- Job: carry current and drive force to the moving contact of a vacuum interrupter.
- Datum: the contact cup's seat, z = 0, positive outward. The cup has a Ø12 hole, 5 mm deep.
- Bellows shield: sheet cup with a Ø22.2 hole, brazed on with its underside at z = 3.9 mm.
- Guide: z = 32.8 to 89.8, bore Ø22.2 with two flats 20.1 mm apart. The stem moves 11 mm outward in service and 3 mm inward with wear; on a loose tube the guide should stop it at 13 mm.
- Clamp: 20 mm bore, z = 99.3 to 125.3, the outer end.
- Drive rod: M10 stud entering 15 mm, tightened to 10 Nm; the guide mustn't take that torque.
- 1,250 A continuously, 25 kA for 4 s; 2,300 N axially.
- Mass: 0.5 kg at most.
- 20,000 a year; brazed near 780 °C.

The stem is oxygen-free copper, Ø22 with flats 20 mm across. That leaves 368 mm², which means 3.4 A/mm² and 6 MPa. It weighs about 0.40 kg.

Only the shoulder for the bellows shield is wider, Ø28. It is upset on a slug of wire, so the long shank isn't turned down from Ø28 bar. A Ø11.9 spigot below it centres the cup.

The flats begin at z = 19.8, so their ends reach the guide after 13 mm. They don't run to the contact end, and that makes the stop.

For the clamp the tip is Ø19.9 over 26 mm. Its foot carries all the current through 311 mm², 4.0 A/mm², so the M10 hole ends 4 mm above it. The thread is 18 mm deep.

Two spanner flats, 17 mm across and 5 mm long, take the rod's torque before the clamp goes on. The copper is soft after brazing, so 10 Nm there needs a test.

The part in CadQuery (millimetres):

```python
"""Moving stem."""

from math import radians, tan
import cadquery as cq

EDGE = 0.5  # chamfer on turned edges
BRAZE_PLAY = 0.1
GAP = 9
OVERSHOOT = 2
SPARE = 2
TRAVEL = GAP + OVERSHOOT + SPARE
ENVELOPE_L = 162
SEAL_T = 0.38
FIXED_CAP_H = 7.5
MOVING_CAP_H = 6.5
DISH_DEPTH = 3
CAP_T, SOCKET_DEPTH = 1.21, 0.6  # the socket in the moving cap takes the bellows' upper cuff
COLLAR_TOP = 26
SLEEVE_L = 31
STEM_D, STEM_AF, STEM_OUT = 22, 20, 9.5
TIP_D, TIP_L = 19.9, 26  # for the 20 mm clamp of the flexible conductor
SPANNER_AF, SPANNER_L = 17, 5  # a spanner takes the torque here while the rod is locked
ROD_THREAD = dict(d=10, pitch=1.5, depth=18, drill=8.5, drilled=20.5)
DRILL_POINT = 140
SHOULDER_D, SPIGOT_D, SPIGOT_L = 28, 12, 4.9
TERMINAL_H = 3
CUP_H = 19
DISC_T = 4
BELLOWS_L = 58
CUFF_Z = 1.3
Z_CONTACT = 90
Z_SEAL = TERMINAL_H + FIXED_CAP_H
Z_ENVELOPE = Z_SEAL + SEAL_T
Z_TOP_SEAL = Z_ENVELOPE + ENVELOPE_L
Z_MOVING_CAP = Z_TOP_SEAL + SEAL_T + MOVING_CAP_H
Z_DISH = Z_MOVING_CAP - DISH_DEPTH
Z_SOCKET = Z_DISH - CAP_T + SOCKET_DEPTH
Z_BELLOWS = Z_SOCKET - BELLOWS_L
Z_BELLOWS_SHIELD = Z_BELLOWS - CUFF_Z
Z_MOVING_CUP = Z_CONTACT + DISC_T + CUP_H
Z_TIP = Z_DISH + COLLAR_TOP + STEM_OUT + TIP_L
SHOULDER_L = Z_BELLOWS_SHIELD - Z_MOVING_CUP
FLATS_FROM = Z_DISH - SLEEVE_L - TRAVEL - Z_MOVING_CUP  # the flats' ends meet the guide at full travel
STEM_L = Z_TIP - Z_MOVING_CUP


def drill_depth(thread):
    return thread["drilled"] + thread["drill"] / 2 / tan(radians(DRILL_POINT / 2))


def tapped_hole(thread):
    """The room of a blind, countersunk thread, from z = 0 down."""
    r, core, depth = thread["d"] / 2, thread["drill"] / 2, thread["depth"]
    return (
        cq.Workplane("XZ")
        .polyline([(0, 0), (0, -drill_depth(thread)), (core, -thread["drilled"]), (core, -depth), (r, -depth),
                   (r, -EDGE), (r + EDGE, 0)])
        .close()
        .revolve(360, (0, 0, 0), (0, 1, 0))
    )


spigot_r, step = (SPIGOT_D - BRAZE_PLAY) / 2, STEM_L - TIP_L
stem = (
    cq.Workplane("XZ")
    .polyline([
        (0, -SPIGOT_L), (spigot_r - EDGE, -SPIGOT_L), (spigot_r, -SPIGOT_L + EDGE), (spigot_r, 0),
        (SHOULDER_D / 2, 0), (SHOULDER_D / 2, SHOULDER_L), (STEM_D / 2, SHOULDER_L),
        (STEM_D / 2, step - EDGE), (STEM_D / 2 - EDGE, step), (TIP_D / 2, step),
        (TIP_D / 2, STEM_L - EDGE), (TIP_D / 2 - EDGE, STEM_L), (0, STEM_L),
    ])
    .close()
    .revolve(360, (0, 0, 0), (0, 1, 0))
)
for across, start in ((STEM_AF, FLATS_FROM), (SPANNER_AF, STEM_L - SPANNER_L)):
    flats = (
        cq.Workplane("XY", origin=(0, 0, start))
        .rarray(1, across + STEM_D, 1, 2)
        .rect(STEM_D, STEM_D)
        .extrude(STEM_L)
    )
    stem = stem.cut(flats)
stem = stem.cut(tapped_hole(ROD_THREAD).translate((0, 0, STEM_L)))

result = stem
```
